This lower half of a gearbox turns one pad of a window cleaning robot. Origin: the output axis at the glass. Its lid joins at z = 36.2.

A 16 x 5 bearing sits at z = 20.5, above a wheel hub ending at z = 18.5. The robot's floor (z = 22 to 24) has a 20.2 mm hole, sealed by a 20 x 1.5 O-ring; four bosses end at z = 34.2, at (-22.4, 22.4), (-28.7, -13.3), (14, 36.6) and (53, 12.5). The output gear is 49.2 mm across, from z = 27.5. A 4 mm pin at (23.7, 16.4) starts at z = 25.2 and carries a 31.8 mm worm wheel.

The motor lies along y at x = 42, z = 40: face at y = -2, 10 mm boss, two M2.5 screws 16 apart. Its 7.2 mm worm ends in a 7 x 3 bearing from y = 26.2. In a stall the gears push with 102 N and the worm with 32 N. Grease inside; 100,000 a year.

Three axes must keep their distances under 102 N, so one stiff piece holds them all. Glass-filled nylon resists grease and creeps less than plain nylon. Walls are 1.8 mm, and the shape is moulded with one slide for the motor's seat.

A moulded bore isn't round enough for a bearing. The seat is bored afterwards to 15.96 mm, a press of 0.04. It lies in a 20 mm spigot that passes through the robot's floor and centres the drive. The case stays 1.2 mm above that floor, which squeezes the O-ring by 0.3 mm. Besides the spigot, only the foot that closes the pin's seat reaches lower, to 0.1 mm above the floor.

The motor arrives with its worm and the worm's bearing already on. The worm would pass a 10 mm hole, but the bearing can't slide endways past the lips of its pocket. The motor's 2 mm wall therefore has a slot, open at the top, and the motor drops in from above. Half of the worm bearing's pocket stands opposite, with lips that take thrust both ways.

The pin stands in a blind 4.05 mm seat. Four ears, 2 mm thick, rest on the bosses, and small spigots on them locate the lid.

CAD program (CadQuery, mm):

```python
"""Gear case."""

import math
import cadquery as cq

DRAFT = 0.7  # degrees, on bosses, ribs and cases
LEAN = math.tan(math.radians(DRAFT))
WALL = 2.0
CLEAR_D = 3.2
LEAD_IN = 0.3
CHASSIS_Z = 22
FLOOR_Z = CHASSIS_Z + WALL
SPUR_MODULE = 0.96
PINION_TEETH = 10
GEAR_TEETH = 50
WORM_MODULE, WORM_STARTS, WORM_TEETH, WORM_PITCH_D = 0.6, 2, 50, 6
WORM_ANGLE = math.degrees(math.asin(WORM_STARTS * WORM_MODULE / WORM_PITCH_D))
WORM_WHEEL_D = WORM_TEETH * WORM_MODULE / math.cos(math.radians(WORM_ANGLE))
MOTOR_X, MOTOR_Z, MOTOR_FACE_Y = 42, 40, -2
SPUR_DISTANCE = SPUR_MODULE * (PINION_TEETH + GEAR_TEETH) / 2
COUNTER_X = MOTOR_X - (WORM_PITCH_D + WORM_WHEEL_D) / 2
COUNTER_Y = math.sqrt(SPUR_DISTANCE**2 - COUNTER_X**2)
COUNTER = (COUNTER_X, COUNTER_Y)
GEAR_Z = 28.5
WORM_Y = 1
WORM_HUB_L = 9
WORM_THREAD_L = 12
WORM_NECK_L = 4.2
JOURNAL_L = 3
WORM_L = WORM_HUB_L + WORM_THREAD_L + WORM_NECK_L + JOURNAL_L
WORM_BEARING, WORM_BEARING_Y = (3, 4.3, 7, JOURNAL_L), WORM_Y + WORM_L - JOURNAL_L  # size 683: bore, inner ring, outside, width
PILLOW, PILLOW_H = (MOTOR_X - 4.9, MOTOR_X + 4.9, WORM_BEARING_Y - 1.4, WORM_BEARING_Y + JOURNAL_L + 1.8), 5.2  # shuts that bearing in; its height each side of the axis
MOTOR_BOSS_D = 10
MOTOR_SCREW_X = 8
CASE_WALL, CASE_Z, SPLIT_Z, LID_ROOM_Z = 1.8, 25.2, 36.2, 46.3
GEAR_ROOM_D, WORM_WHEEL_ROOM_D = 51.2, 33.2
WORM_ROOM, SCREW_ROOM = (MOTOR_X - 10, MOTOR_X + 5, 0, PILLOW[2]), (MOTOR_X - 14, MOTOR_X + 11.7, 0, 5)
EARS = [((-22.4, 22.4), (0, 0)), ((-28.7, -13.3), (0, 0)), ((14, 36.6), COUNTER), ((53, 12.5), (MOTOR_X, 12.5))]  # each screw, and where its ear points
EAR_W = 8
EAR_T = 2
EAR_SPIGOT_D = 5
BEARING_D = 16
BEARING_Z = 20.5
SPIGOT_D = 20
CASE_SEAT_D = 15.96
SPIGOT_CHAMFER = 0.6
PIN_D = 4
PIN_SEAT_D = 4.05


def post(at, d, z0, z1):
    """A round boss or core: d across at z0, drafted toward z1."""
    high = abs(z1 - z0)
    return cq.Workplane(obj=cq.Solid.makeCone(d / 2, d / 2 - high * LEAN, high, cq.Vector(*at, z0), cq.Vector(0, 0, z1 - z0)))


def rod(at, d, z0, z1):
    """A plain cylinder from z0 to z1."""
    return cq.Workplane("XY", origin=(*at, min(z0, z1))).circle(d / 2).extrude(abs(z1 - z0))


def block(x0, x1, y0, y1, z0, z1):
    """A rib or pocket: x0 to x1 and y0 to y1 at z0, drafted toward z1."""
    high, lean = abs(z1 - z0), abs(z1 - z0) * LEAN
    if z1 > z0:
        base = cq.Plane(origin=(x0, y1, z0), xDir=(1, 0, 0), normal=(0, -1, 0))
    else:
        base = cq.Plane(origin=(x0, y0, z0), xDir=(1, 0, 0), normal=(0, 1, 0))
    return cq.Workplane(base).wedge(x1 - x0, high, y1 - y0, lean, lean, x1 - x0 - lean, y1 - y0 - lean, centered=False)


def slab(x0, x1, y0, y1, z0, z1):
    return cq.Workplane("XY", origin=(x0, y0, z0)).box(x1 - x0, y1 - y0, z1 - z0, centered=False)


def lead_in(at, d, z0, z1):
    return cq.Workplane(obj=cq.Solid.makeCone(d / 2 + LEAD_IN, d / 2 - LEAD_IN, 2 * LEAD_IN, cq.Vector(*at, z0), cq.Vector(0, 0, z1 - z0)))


def bore(at, d, z0, z1):
    """A seat without draft, from its mouth at z0 to z1."""
    return rod(at, d, z0, z1).union(lead_in(at, d, z0, z1))


def grown(box, by):
    return (box[0] - by, box[1] + by, box[2] - by, box[3] + by)


def worm_side(grow, z0, z1):
    """The rooms of worm wheel, worm and motor screws, or the case round them."""
    return (
        post(COUNTER, WORM_WHEEL_ROOM_D + 2 * grow, z0, z1)
        .union(block(*grown(WORM_ROOM, grow), z0, z1))
        .union(block(*grown(SCREW_ROOM, grow), z0, z1))
    )


def ears(z0, thick):
    plan = cq.Workplane("XY", origin=(0, 0, z0))
    for at, toward in EARS:
        angle = math.atan2(toward[1] - at[1], toward[0] - at[0])
        plan = plan.moveTo(at[0] + 3 * math.cos(angle), at[1] + 3 * math.sin(angle)).slot2D(6 + EAR_W, EAR_W, math.degrees(angle))
    return plan.extrude(thick)


def along_motor(x, d, y0, y1):
    return cq.Workplane(obj=cq.Solid.makeCylinder(d / 2, y1 - y0, cq.Vector(x, y0, MOTOR_Z), cq.Vector(0, 1, 0)))


MOTOR_WALL = (SCREW_ROOM[0] + 0.5, SCREW_ROOM[1] + CASE_WALL, MOTOR_FACE_Y, 0)


def pillow_room():
    """The worm bearing's pocket, whose lips take the thrust both ways, and the room that its inner ring turns in."""
    _, inner_d, d, width = WORM_BEARING
    y0, y1 = WORM_BEARING_Y - 0.1, WORM_BEARING_Y + width + 0.1
    return along_motor(MOTOR_X, d + 0.05, y0, y1).union(along_motor(MOTOR_X, inner_d + 1.3, PILLOW[2] - 1, y1 + 0.5))


floor, low, spigot = CASE_Z + CASE_WALL, BEARING_Z - 1.2, SPIGOT_D / 2
screws = [at for at, _ in EARS]

case = post((0, 0), GEAR_ROOM_D + 2 * CASE_WALL, SPLIT_Z, CASE_Z).union(worm_side(CASE_WALL, SPLIT_Z, CASE_Z))
case = case.union(ears(SPLIT_Z - EAR_T, EAR_T))
for z in (CASE_Z, LID_ROOM_Z):
    case = case.union(block(*MOTOR_WALL[:2], MOTOR_WALL[2] - 1, MOTOR_WALL[3], SPLIT_Z, z))
case = case.cut(slab(MOTOR_WALL[0] - 0.5, 60, MOTOR_FACE_Y - 5, MOTOR_FACE_Y, CASE_Z - 1, 60))  # the motor's seat is square

case = case.union(block(*PILLOW, SPLIT_Z, MOTOR_Z - PILLOW_H))
case = case.union(block(*PILLOW, SPLIT_Z, MOTOR_Z - 0.1).cut(post(COUNTER, WORM_WHEEL_ROOM_D + 0.1, MOTOR_Z, SPLIT_Z)))
case = case.cut(post((0, 0), GEAR_ROOM_D, SPLIT_Z, floor)).cut(worm_side(0, SPLIT_Z, floor))

case = case.union(
    cq.Workplane("XZ")
    .polyline([(0, CASE_Z), (spigot, CASE_Z), (spigot - 0.07, low + SPIGOT_CHAMFER), (spigot - 0.07 - SPIGOT_CHAMFER, low), (0, low)])
    .close()
    .revolve(360, (0, 0, 0), (0, 1, 0))
)
case = case.union(post(COUNTER, PIN_D + 3.4, floor, GEAR_Z - 0.1)).union(post(COUNTER, PIN_D + 4, CASE_Z, FLOOR_Z + 0.1))
case = case.union(cq.Workplane("XY", origin=(0, 0, SPLIT_Z)).pushPoints(screws).circle(EAR_SPIGOT_D / 2).extrude(1))
case = case.cut(cq.Workplane("XY", origin=(0, 0, CASE_Z)).pushPoints(screws).circle(CLEAR_D / 2).extrude(MOTOR_Z - CASE_Z))

case = (
    case.cut(bore((0, 0), CASE_SEAT_D, floor, BEARING_Z))
    .cut(rod((0, 0), BEARING_D - 2.4, low, floor))
    .cut(bore(COUNTER, PIN_SEAT_D, GEAR_Z - 0.1, CASE_Z))
)

case = case.cut(along_motor(MOTOR_X, MOTOR_BOSS_D + 0.1, MOTOR_FACE_Y - 1, 1))
half = MOTOR_BOSS_D / 2 + 0.05 + 8 * LEAN
case = case.cut(block(MOTOR_X - half, MOTOR_X + half, MOTOR_FACE_Y - 1, 1, MOTOR_Z + 8, MOTOR_Z))
for dx in (MOTOR_SCREW_X, -MOTOR_SCREW_X):
    case = case.cut(along_motor(MOTOR_X + dx, 2.8, MOTOR_FACE_Y - 1, 1))
case = case.cut(pillow_room())

result = case
```
